- Purpose: carries one end of a powered lid's hinge shaft, and the gear motor that turns it.
- Datum: hinge axis and the robot's centre plane.
- Wall to mount on: its face is 82 mm behind the axis, with M5 threads 42 mm from the centre plane, 68 and 94 mm below the axis.
- Hinge bush: 14 mm outside, 4 mm long, with a 20 × 1 mm flange on the outer side.
- Motor, on the inner side: seat 20 mm from the centre plane, shaft 32 mm below the axis, 13 mm centring boss 1 mm high. Four M4 threads lie 15 mm to either side of the shaft, 19 and 67 mm below the axis.
- A gear 48 mm across turns on the hinge axis, from 26 mm off the centre plane outward.
- The part passes an opening from 26 mm behind to 24 mm ahead of the axis, 37 to 46 mm below it.
- Load: 770 N on the bush, level, when the lid is forced.
- Damp air under a cover; 50 a year.

Everything here lies in one upright plane except the wall, so one bent sheet does the job: laser-cut S235 with a foot turned outward. The 4 mm bush sets the thickness. That is ample: at the motor shaft's hole the forced lid bends the plate with 770 N × 32 mm, which gives 18 MPa.

Between motor seat and gear there are 6 mm. The sheet takes 4, so only 2 mm remain and no screw head may stand out. The four motor holes are countersunk on the gear's side. The bush hole is reamed to 14 mm, and a 13.2 mm hole centres the motor's boss. Cutting both in one sheet fixes the gears' centre distance of 32 mm.

Above the mounting foot the plate narrows to 46 mm to pass the opening, with 3 mm free behind and 1 mm ahead. The foot is 50 mm high and holds both wall screws. Black paint protects the steel.

The part in CadQuery (millimetres):

```python
"""Motor cheek, on the robot's left.

Drawn in the robot's axes: x = 0 is the centre plane and +x the right, y points ahead and z up. The hinge axis lies at y = 230, z = 692.
"""

import cadquery as cq

HINGE_Y, HINGE_Z = 230, 692
LID_MODULE = 1
PINION_TEETH = 18
LID_TEETH = 46
FRONT_WALL_Y = 148
CHEEK_X = 20
CHEEK_T = 4
LID_PINION_Z = HINGE_Z - LID_MODULE * (LID_TEETH + PINION_TEETH) / 2
CHEEK_SCREWS = [(-42, 598), (-42, 624)]
LID_MOTOR_HOLES = [(u, v) for u in (13, -35) for v in (-15, 15)]

inner, outer = -CHEEK_X, -CHEEK_X - CHEEK_T
root = FRONT_WALL_Y + 2 * CHEEK_T


def round_edge(body, point, radius):
    """Fillet the edge whose middle lies at the point."""
    return body.edges(cq.selectors.NearestToPointSelector(point)).fillet(radius)


corners = [(root, 586), (200, 586, 10), (253, 608, 5), (253, 676, 10), (HINGE_Y + 11, HINGE_Z + 14, 8), (HINGE_Y - 11, HINGE_Z + 14, 8), (207, 676, 10), (207, 636, 6), (root, 636)]
plate = (
    cq.Workplane("YZ", origin=(outer, 0, 0))
    .polyline([c[:2] for c in corners])
    .close()
    .extrude(CHEEK_T)
)
for y, z, radius in (c for c in corners if len(c) > 2):
    plate = round_edge(plate, ((inner + outer) / 2, y, z), radius)

# a square bend off the plate's rear edge; reach is measured from the outer face
reach = 32
flange = (
    cq.Workplane("XY", origin=(0, 0, 586))
    .polyline([
        (inner, root + 1),
        (inner, FRONT_WALL_Y),
        (inner - reach, FRONT_WALL_Y),
        (inner - reach, FRONT_WALL_Y + CHEEK_T),
        (outer, FRONT_WALL_Y + CHEEK_T),
        (outer, root + 1),
    ])
    .close()
    .extrude(50)
)
flange = round_edge(flange, (inner, FRONT_WALL_Y, 611), 2 * CHEEK_T)
flange = round_edge(flange, (outer, FRONT_WALL_Y + CHEEK_T, 611), CHEEK_T)

cheek = plate.union(flange)
cheek = (
    cheek.copyWorkplane(cq.Workplane("XZ", origin=(0, FRONT_WALL_Y, 0)))
    .pushPoints(CHEEK_SCREWS)
    .hole(5.5, CHEEK_T)
)

# local x is up and local y ahead, from the pinion's axis
cheek = (
    cheek.copyWorkplane(cq.Workplane("ZY", origin=(outer, HINGE_Y, LID_PINION_Z)))
    .pushPoints([(HINGE_Z - LID_PINION_Z, 0)])
    .hole(14)  # flanged bush 12 x 14
    .pushPoints([(0, 0)])
    .hole(13.2)
    .pushPoints(LID_MOTOR_HOLES)
    .cskHole(4.5, 4.5 + 2 * 2.23, 90)
)

result = cheek
```
